Behind a 100 x 37 mm window in a generator's 2 mm rear panel, two stacked circuit boards present six sockets, and one part must hold boards and sockets together. Seen from behind, in mm right of and above the window's lower left corner, the socket centres are: 25-way D-sub (72, 29.5), 9-way D-sub (20.3, 7.9), fibre link (12.8, 29.5), modular jack (46.8, 8.9), coaxial jacks (35.3, 29.5) and (66.8, 7.9). The panel has 5.5 mm holes at (9.3, 44) and (91.3, 44). The lower board's underside is 0.5 mm above the corner; its screws are 2.3 and 100.3 mm across, and 28, 51 and 124 mm forward of the panel's inner face. Space is free from 8.7 mm left of the window to 12.3 mm right of it. The 25-way plug pushes with up to 85 N (25 contacts at 3.4 N). Yearly need: 600.

Socket cut-outs and board fixings are in one piece of sheet, so the sockets line up with their openings whatever the fit to the rear panel. The window only has to be larger than the group.

The part is an angle of 2 mm 5052-H32, laser cut and bent once. The upright, 110 mm wide and 63 mm high, closes the window from inside with at least 3.7 mm of overlap. The lowest cut-out is 7 mm above the bend, so bending does not distort it. The deck runs 132 mm forward from the panel, 8 mm past the last board screws.

Six holes take pressed-in standoffs, which hold the lower board 8 mm above the deck, clear of its solder joints. Two more take M5 press-in nuts, so the plate is fixed from outside the panel.

The 25-way plug pushes 14.5 mm below those nuts. Across the 97 mm of the plate's width that their holes leave, 85 × 14.5 / (97 × 2² / 6) = 19 MPa, far below yield.

The part in CadQuery (millimetres):

```python
"""Interface plate.

x = 0 is the generator's centre line, y = 0 the rear panel's outer face, z = 0 the chassis's underside; y runs forward, z up.
The window's lower left corner is at x = -199.3, z = 131.5, and the panel's inner face at y = 2.
"""

import cadquery as cq

CLEAR = {3: 3.4}
PRESS_HOLE = {"Clinch nut M5": 6.4, "Standoff": 4.2}
STANDOFF = 10
T = 2
ANALOG, SERIAL, ANALOG_POSTS, SERIAL_POSTS = (-127.3, 161), (-179, 139.4), 47.04, 24.99  # IEC 60807-3 D-sub
MATCH_X = -186.5
REMOTE_X = -152.5
BIAS_X = -164
SYNC_X = -132.5
CONTROL, CONTROL_Z = (-202, 5, -94, 142), 132
STACK_HOLES = [(x, y) for x in (-197, -99) for y in (30, 53)]
CONTROL_HOLES = [(x, 126) for x in (-197, -99)]
JACKS = [(BIAS_X, ANALOG[1]), (SYNC_X, SERIAL[1])]
REAR_INTERFACE = [(-190, 175.5), (-108, 175.5)]
JACK_POSTS = [(x + s * posts / 2, z) for (x, z), posts in ((ANALOG, ANALOG_POSTS), (SERIAL, SERIAL_POSTS)) for s in (-1, 1)]


def d_shape(width, height):
    return cq.Sketch().trapezoid(width, height, 80, angle=180).vertices().fillet(height / 3.5)


y, z = T, CONTROL_Z - STANDOFF  # outer faces of the bend
plate = (
    cq.Workplane("YZ", origin=(CONTROL[0] - 1, 0, 0))
    .moveTo(y, 185)
    .lineTo(y, z + 2 * T)
    .tangentArcPoint((y + 2 * T, z), relative=False)
    .lineTo(134, z)
    .lineTo(134, z + T)
    .lineTo(y + 2 * T, z + T)
    .tangentArcPoint((y + T, z + 2 * T), relative=False)
    .lineTo(y + T, 185)
    .close()
    .extrude(CONTROL[2] - CONTROL[0] + 2)
)

plate = (
    plate.copyWorkplane(cq.Workplane("XY", origin=(0, 0, z)))
    .pushPoints(STACK_HOLES + CONTROL_HOLES)
    .circle(PRESS_HOLE["Standoff"] / 2)
    .cutBlind(T)
)

plate = (
    plate.copyWorkplane(cq.Workplane("XZ"))
    .pushPoints(REAR_INTERFACE)
    .circle(PRESS_HOLE["Clinch nut M5"] / 2)
    .cutBlind(-3 * T)
    .pushPoints(JACK_POSTS)
    .circle(CLEAR[3] / 2)
    .cutBlind(-3 * T)
    .pushPoints(JACKS)
    .circle(8 / 2)
    .cutBlind(-3 * T)
    .pushPoints([(MATCH_X, ANALOG[1])])
    .rect(24.4, 12.6)
    .cutBlind(-3 * T)
    .pushPoints([(REMOTE_X, SERIAL[1] + 1)])
    .rect(15, 14.6)
    .cutBlind(-3 * T)
)

for at, outline in ((ANALOG, d_shape(ANALOG_POSTS - 5.5, 11)), (SERIAL, d_shape(SERIAL_POSTS - 5.5, 11))):
    plate = plate.cut(cq.Workplane("XZ", origin=(at[0], 0, at[1])).placeSketch(outline).extrude(-3 * T))

result = plate
```
